A lever that walks: it rocks about a middle pivot while a link moves its top, and a rubber ring at its foot meets the desk. The toy weighs 33 g.
- From the pivot: link joint 19 mm above, centre of the foot ring 16 mm below, all in line.
- Pivot and top turn on 4.4 mm pins, whose barbed heads are 0.9 mm high and open to 5.1 mm at most. Heads must not stand in the way of the neighbouring bars.
- Bars swing close on both sides of the joints; the leg has 3.4 mm of thickness there. At the foot, 7 mm is free.
- Foot ring: O-ring 3.5 x 2 mm, standing in the plane of the swing. It must not roll or drop off, and a child fits it by hand.
- Load: about 1 N from the link at the top while a child holds the foot.
- The same piece must serve left and right, front, middle and rear: 180,000 a year.

With about 1 N at the top, strength is no issue; moulding and the ring set the shape. It is ABS, injection moulded, 3.3 mm thick and parted on its middle plane.

Both eyes are 4.6 mm, which leaves 0.2 mm of play, and are recessed 1.0 mm on both faces. A pin's head therefore sinks in from either side, and one leg fits every place. The lever runs from a 7.4 mm top boss through a waisted neck to a 7.2 mm hip at the pivot, then tapers to the shin. Its outer face has a panel sunk 0.7 mm.

The foot is a J-shaped hook that passes through the ring's bore. At 3.8 mm it stretches the 3.5 mm bore by 9%, and its 1.8 mm gap pinches the 2 mm cord, so the ring cannot roll. The prong is open at its end, and the shin ends 11.2 mm below the pivot to let the ring in by hand: 1.8 mm lies between the prong's tip and the end of the shin, as wide as the gap, so the 2 mm cord is squeezed by 10%. A shin 0.6 mm longer would leave only 1.2 mm and ask for a squeeze of 40%, too tight for a child. Two slides form the hook.

The model, in build123d:

```python
"""Leg. One shape serves all six places; +z is its outer face."""

import math
from build123d import *

DRAFT = 0.8
LEG_TOP = 19
LEG_FOOT = 16
THICK = 3.3
BOSS_D, EYE_D, RECESS_D, RECESS_DEEP, EDGE_R, LEAD_IN = 7.4, 4.6, 5.6, 1.0, 0.35, 0.2
HIP_R, NECK_R, ANKLE, ANKLE_AT, RIM_W, PANEL_DEEP = 3.6, 20, 1.75, -11.2, 0.9, 0.7  # the shin ends 1.8 above the prong's tip, to let the ring's cord in
HOOK_THICK, HOOK_R, SHANK_UP, PRONG_UP = 6.3, 1.4, 7.6, 3.0
HOOK_SEAT, HOOK_GAP = 3.8, 1.8  # stretch the ring by 9% and pinch its cord, so that it cannot roll


def meet(a, ra, b, rb, way=1):
    """The point that lies ra from a and rb from b, to the left (way 1) or right (-1) of the line from a to b."""
    d = math.dist(a, b)
    ux, uy = (b[0] - a[0]) / d, (b[1] - a[1]) / d
    along = (ra**2 - rb**2 + d**2) / (2 * d)
    off = way * math.sqrt(ra**2 - along**2)
    return a[0] + along * ux - off * uy, a[1] + along * uy + off * ux


def toward(a, b, far):
    """The point at this distance from a on the line to b."""
    return tuple(p + (q - p) * far / math.dist(a, b) for p, q in zip(a, b))


def level(z):
    return Plane.XY.offset(z)


def eye():
    """A pivot hole through a leg or link, recessed on both faces for a pin's head."""
    land = THICK / 2 - RECESS_DEEP
    half = [(EYE_D / 2, land - LEAD_IN / 2), (EYE_D / 2 + LEAD_IN / 4, land), (RECESS_D / 2, land), (RECESS_D / 2 + 0.02, THICK / 2), (0, THICK / 2)]
    with BuildPart() as hole:
        with BuildSketch(Plane.XZ):
            Polygon(*[(r, -z) for r, z in reversed(half)], *half, align=None)
        revolve(axis=Axis.Z)
    return hole.part


def leg_outline(inset=0.0):
    """Top boss, hollow neck, hip and tapering shin, along x; the top lies on +x from the pivot, the shin on -x."""
    lean = math.asin((HIP_R - ANKLE) / -ANKLE_AT)
    hip_r, top_r, ankle = HIP_R - inset, BOSS_D / 2 - inset, ANKLE - inset
    pivot, top = (0, 0), (LEG_TOP, 0)
    centre = meet(pivot, HIP_R + NECK_R, top, BOSS_D / 2 + NECK_R)
    shin, hip, head = (-hip_r * math.sin(lean), hip_r * math.cos(lean)), toward(pivot, centre, hip_r), toward(top, centre, top_r)
    with BuildSketch() as outline:
        with BuildLine():
            RadiusArc((LEG_TOP + top_r, 0), head, -top_r)
            RadiusArc(head, hip, NECK_R + inset)
            RadiusArc(hip, shin, -hip_r)
            Polyline(shin, (ANKLE_AT, ankle), (ANKLE_AT, 0))
            mirror(about=Plane.XZ)
        make_face()
        fillet(outline.vertices().group_by(Axis.X)[0], 0.6)
    return outline.sketch


def foot_hook():
    """The J that runs down the leg's outer face, through the ring's bore and up on the inside; the ring's centre is its origin."""
    cord_at, gap = (HOOK_SEAT + HOOK_GAP) / 2, HOOK_GAP
    with BuildPart() as hook:
        bend = (HOOK_THICK - HOOK_SEAT) / 2
        with BuildSketch(Plane.YZ.offset(bend)):
            RectangleRounded(HOOK_SEAT, HOOK_THICK, HOOK_R)
        extrude(amount=SHANK_UP - bend)
        with BuildSketch(Plane.YZ.offset(bend)):
            RectangleRounded(HOOK_SEAT, HOOK_THICK, HOOK_R)
            split(bisect_by=Plane.ZX)
        revolve(axis=Axis((bend, 0, 0), (0, -1, 0)), revolution_arc=180)
        chamfer(hook.faces().sort_by(Axis.X)[-1].edges(), 0.8)
        with BuildSketch(Plane.XZ):
            with Locations((cord_at, 0)):
                Circle(gap / 2)
            Polygon((cord_at, gap / 2), (cord_at, -gap / 2), (PRONG_UP, -gap / 2), (PRONG_UP, -HOOK_THICK), (2 * SHANK_UP, -HOOK_THICK), (2 * SHANK_UP, gap / 2), align=None)
        extrude(amount=HOOK_SEAT, both=True, mode=Mode.SUBTRACT)
        Torus(cord_at, gap / 2 + 0.02, mode=Mode.SUBTRACT)
    return hook.part


with BuildPart() as leg:
    extrude(leg_outline(), amount=THICK / 2, taper=DRAFT)
    fillet(leg.faces().sort_by(Axis.Z)[-1].edges(), EDGE_R)
    mirror(about=Plane.XY)
    with BuildSketch(level(THICK / 2)):
        add(leg_outline(RIM_W))
        with Locations((0, 0), (LEG_TOP, 0)):
            Circle(BOSS_D / 2 + 0.2, mode=Mode.SUBTRACT)
        with Locations((SHANK_UP - LEG_FOOT + 0.4, 0)):
            Rectangle(LEG_FOOT, BOSS_D, align=(Align.MAX, Align.CENTER), mode=Mode.SUBTRACT)
    extrude(amount=-PANEL_DEEP, mode=Mode.SUBTRACT)
    with Locations((-LEG_FOOT, 0)):
        add(foot_hook())
    with Locations((0, 0), (LEG_TOP, 0)):
        add(eye(), mode=Mode.SUBTRACT)

result = leg.part
```
